A stepper motor drives a worm inside a sealed actuator, and the two must part when the motor is pulled off. This coupling joins them. There are two in each vehicle, so 24 a year.

Measured from the motor's face along the common axis:
- The motor's shaft is 6.35 mm across and 21 mm long. From 6 mm on it has a flat, 2.7 mm from the axis.
- The worm ends in a tongue, 4 mm wide across a 12 mm journal, from 22.5 to 27.5 mm. Behind it the journal is full.
- The bore round the coupling is 19.5 mm, and the motor's pilot stands 1.6 mm off its face.
- Torque, in both directions: up to 1.9 N m at standstill, and 1 N m at 200 rpm.
- The coupling must put no end load on the worm's bearings.
- It runs in grease.

A slotted sleeve does it: fixed to the motor, and free to slide off the tongue.

It is turned from stainless steel 316, 16 mm across and 20 mm long, from 7 to 27 mm. That leaves 1.75 mm all round in the bore. The hole is reamed to 6.35 mm and holds 14 mm of the motor's shaft. An M4 set screw bears on the flat at 14 mm. A 5 mm long screw ends 0.3 mm below the outside, so nothing catches.

The slot is 4.1 mm wide, for 0.1 mm of play on the tongue. Its floor lies at 22 mm, 0.5 mm short of the tongue, and the sleeve's end stops 0.5 mm short of the full journal. So no thrust passes.

The hole cuts away the slot's middle. The flanks that remain take 1.9 N m as two forces of 235 N, about 16 MPa.

CAD program (CadQuery, mm):

```python
"""Drive dog, with z along the shaft toward the worm. The motor's face lies at z = -18; the ends in WORM_TONGUE count from z = 44."""

import cadquery as cq

MOTOR_SHAFT = (6.35, 21)
WORM_TONGUE = (4, -39.5, -34.5)
DOG_SLOT = (WORM_TONGUE[0] + 0.1, 4)
DOG_SCREW_Z = -4
DRIVE_DOG = (16, -11, 9)  # diameter, low end, high end


def make_drive_dog():
    d, low, high = DRIVE_DOG
    width, floor = DOG_SLOT
    body = (
        cq.Workplane("XY", origin=(0, 0, low))
        .circle(d / 2)
        .extrude(high - low)
        .edges("%CIRCLE")
        .chamfer(0.5)
        .faces(">Z")
        .workplane(origin=(0, 0, high))
        .hole(MOTOR_SHAFT[0])
    )
    slot = cq.Workplane("XY", origin=(0, 0, floor)).box(20, width, 6, centered=(True, True, False))
    screw = cq.Workplane("XZ", origin=(0, d / 2, DOG_SCREW_Z)).circle(4 / 2).extrude(6.5)
    return body.cut(slot).cut(screw)


result = make_drive_dog()
```
